- Carries the spinning bell of a drone's direct-drive motor; 480 are needed a year.
- Datum: the lower bearing's lower face, z up.
- Two bearings, 12 mm bore and 6 mm wide, stand at z 0 to 6 and 31.7 to 37.7. The shaft must slide into them by hand.
- The bell's hub has a 12 mm bore from z 38.5 to 49 and is 18 mm across at its top. It must never loosen.
- A spring washer between bell and upper bearing pushes the shaft up, so the lower bearing's inner ring must be held from below.
- Thrust: 147 N upward from the bell, up to 4,600 rpm. The blades are fixed to the bell, so no drive torque passes through the shaft.
- A controller's socket lies below z −6.5.
- Damp air with traces of spray.

The shaft guides and pulls but doesn't drive. I turn it from 304 stainless against the damp, cut all seats in one chucking so that they run true, and then grind them.

The journal is 11.99 mm and slides into both bearings. From z 38.5 it grows to 12.04 mm, a press fit in the bell's hub. A head 16 mm across and 2 mm thick lies on the hub, so lift pulls on a shoulder and doesn't rely on the press fit. Directly under the head, a relief groove 2 mm wide and 0.2 mm deep lets the grinding wheel run out. Without it, the press seat would meet the head in a sharp corner, which a wheel can't finish, and the head would stand off the hub. The groove leaves 8.5 mm of press fit, from z 38.5 to 47.

A groove 1.1 mm wide and 11.5 mm in diameter, directly below z 0, takes a standard circlip under the lower bearing. The shaft ends at z −3, 3.5 mm higher than the socket's top.

A 7 mm bore, 42 mm deep from below, takes out about 13 g and leaves 88% of the bending stiffness. It stops 0.5 mm inside the press fit, so nearly all of that grips on solid metal.

The part in build123d (millimetres):

```python
"""Motor shaft. The lower bearing's lower face, z = 0 in the brief, lies at z = BASE_Z = 5 here."""

from functools import cache
from build123d import *

UP = (Align.CENTER, Align.CENTER, Align.MIN)
PRESS = 0.04
BASE_Z = 5
BEARING_BORE = 12
JOURNAL_D = BEARING_BORE - 0.01
BELL_INSIDE = 43.5
SHAFT_END = 2
SHAFT_HEAD_D = 16
SHAFT_HEAD_T = 2
CLIP_D = 11.5
CLIP_SLOT = 1.1
BELL_HUB_TOP = 54
SHAFT_BORE, SHAFT_BORE_DEPTH = 7, 42
RELIEF_W, RELIEF_DEPTH = 2, 0.2  # the grinding wheel runs out here, under the head
RELIEF_D = BEARING_BORE + PRESS - 2 * RELIEF_DEPTH


def plain_hole(at, along, d, depth):
    with Locations(Plane(origin=at, z_dir=along)):
        Cylinder(d / 2, depth, align=UP, mode=Mode.SUBTRACT)


def half_section(points):
    """A turned piece's half section, from (radius, z)."""
    with BuildSketch(Plane.XZ) as section:
        Polygon(*points, align=None)
    return section.sketch


SHAFT_TOP = BELL_HUB_TOP + SHAFT_HEAD_T
SHAFT_PROFILE = [(JOURNAL_D / 2 - 0.4, SHAFT_END), (JOURNAL_D / 2, SHAFT_END + 0.4), (JOURNAL_D / 2, BELL_INSIDE - 0.4), ((BEARING_BORE + PRESS) / 2, BELL_INSIDE),
                 ((BEARING_BORE + PRESS) / 2, BELL_HUB_TOP - RELIEF_W), (RELIEF_D / 2, BELL_HUB_TOP - RELIEF_W), (RELIEF_D / 2, BELL_HUB_TOP),
                 (SHAFT_HEAD_D / 2, BELL_HUB_TOP), (SHAFT_HEAD_D / 2, SHAFT_TOP - 0.4), (SHAFT_HEAD_D / 2 - 0.4, SHAFT_TOP)]


@cache
def make_motor_shaft():
    with BuildPart() as shaft:
        revolve(half_section([(0, SHAFT_END), *SHAFT_PROFILE, (0, SHAFT_TOP)]), Axis.Z)
        with BuildSketch(Plane.XY.offset(BASE_Z)):
            Circle(BEARING_BORE)
            Circle(CLIP_D / 2, mode=Mode.SUBTRACT)
        extrude(amount=-CLIP_SLOT, mode=Mode.SUBTRACT)
        plain_hole((0, 0, SHAFT_END), (0, 0, 1), SHAFT_BORE, SHAFT_BORE_DEPTH)
    return shaft.part


result = make_motor_shaft()
```
